- Joins the two side plates of a thigh frame across the front of the leg, and carries the crossbar from which two pulling cords hang.
- Datum: the knee axis at the leg's middle.
- Side plates: 3 mm thick, inner faces 67 mm from the middle at the axis, leaning out 5 degrees. Their front edges run from 48.9 mm forward at 157 mm up the plate to 54.6 mm forward at 193 mm.
- Crossbar bracket: its seat's centre lies 122 mm forward and 188 mm up, facing forward and 14 degrees down. It reaches 11 mm below that centre and 17 mm above, and has two M3 screws 18 mm apart, 12 mm above the centre.
- The cords pull roughly downward with 72 N at most, on a line up to 40 mm from the seat's lower edge.
- A thigh up to 140 mm wide, with 5 mm of padding, lies inside.
- Quantity: 20 a year.

The plates lean out and their front edges lean forward, so a band that meets both flush lies on a cone. I cut it from 3 mm 5052-H32, the plates' thickness, and roll it; the edges then butt for welding. The front stays flat for 38 mm, which gives the bracket's screws a flat seat.

The seat's centre is 14 mm higher than the middle of the plates' edges, so the band climbs on its way to the front. It is 36 mm high, enough for the bracket's 28 mm.

The cords tip the bracket about its lower edge: 72 × 40 / 23 = 125 N, or 63 N a screw. An M3 thread tapped straight into the 3 mm sheet has six turns, which is ample, and leaves no nut against the thigh.

The part in FreeCAD (millimetres):

```python
"""Upper band."""

import math
import FreeCAD as App
import Part
from FreeCAD import Vector

SHEET = 3
M3 = 3
THIGH_IN, FLARE = 67, 5  # inner half width at the knee axis; lean of each side
ROLL_U, BAND_LEAN = -24, 9  # where the bands leave the flat side at v = 0; forward lean of that line
THIGH_FLAT = 19  # half width of the bands' flat front
UPPER_BAND = (157, 193, 25)
BRACKET_SCREW = (9, 12)


def sin(angle):
    return math.sin(math.radians(angle))


def cos(angle):
    return math.cos(math.radians(angle))


def tan(angle):
    return math.tan(math.radians(angle))


SIDES = (1, -1)
SIDE_X = Vector(0, 1, 0)
SIDE_Y = Vector(sin(FLARE), 0, cos(FLARE))
SIDE_Z = Vector(cos(FLARE), 0, -sin(FLARE))
ROLL_START = Vector(THIGH_IN, ROLL_U, 0)
ROLL_UP = SIDE_Y * cos(BAND_LEAN) - SIDE_X * sin(BAND_LEAN)
ROLL_ROTATION = App.Rotation(ROLL_UP.cross(SIDE_Z), ROLL_UP, SIDE_Z, "ZXY")
CONE_ANGLE = math.degrees(math.atan(cos(BAND_LEAN) * tan(FLARE)))
CONE_NORMAL = (THIGH_IN - THIGH_FLAT) / cos(FLARE)
CONE_UP = ROLL_UP * cos(CONE_ANGLE) - SIDE_Z * sin(CONE_ANGLE)
CONE_CENTRE = ROLL_START - SIDE_Z * CONE_NORMAL
CONE_SWEEP = math.degrees((SIDE_Z + CONE_UP * sin(CONE_ANGLE)).getAngle(Vector(0, -CONE_UP.z, CONE_UP.y)))


def on_cone(turn, v, out=0):
    """The placement that touches the thigh bands at that turn from the side, level with v on the side: y up the cone, z outward."""
    start = ROLL_START + ROLL_UP * (v / cos(BAND_LEAN)) + SIDE_Z * out
    turned = App.Placement(Vector(0, 0, 0), App.Rotation(CONE_UP * -1, turn), CONE_CENTRE)
    return turned * App.Placement(start, ROLL_ROTATION)


def band_middle(band, turn):
    return (band[0] + band[1]) / 2 + band[2] * sin(90 * turn / CONE_SWEEP)


TOP_SEAT = App.Placement(Vector(-THIGH_FLAT, 0, 0), App.Rotation()) * on_cone(
    CONE_SWEEP, band_middle(UPPER_BAND, CONE_SWEEP), SHEET
)
BRACKET_SCREWS = [Vector(side * BRACKET_SCREW[0], BRACKET_SCREW[1], 0) for side in SIDES]


def half_band(band, inner, outer, steps=8):
    """Half of a band of the thigh, between two depths from the frame's inner face."""
    y = (band[1] - band[0]) / cos(BAND_LEAN) / 2
    z = (outer - inner) / 2
    corners = [Vector(0, -y, -z), Vector(0, -y, z), Vector(0, y, z), Vector(0, y, -z)]
    sections = []
    for k in range(steps + 1):
        turn = CONE_SWEEP * k / steps
        touch = on_cone(turn, band_middle(band, turn), (inner + outer) / 2)
        points = [touch.multVec(corner) for corner in corners]
        sections.append(Part.makePolygon(points + points[:1]))
    rolled = Part.makeLoft(sections, True, False, False, 8)
    flat = Part.Face(sections[-1]).extrude(Vector(-THIGH_FLAT, 0, 0))
    return rolled.fuse(flat)


half = half_band(UPPER_BAND, 0, SHEET)
whole = half.fuse(half.mirror(Vector(0, 0, 0), Vector(1, 0, 0))).removeSplitter()

inward = TOP_SEAT.Rotation.multVec(Vector(0, 0, -1))
for screw in BRACKET_SCREWS:
    whole = whole.cut(Part.makeCylinder(M3 / 2, 2 * SHEET, TOP_SEAT.multVec(screw), inward))

result = whole
Part.show(result)
```
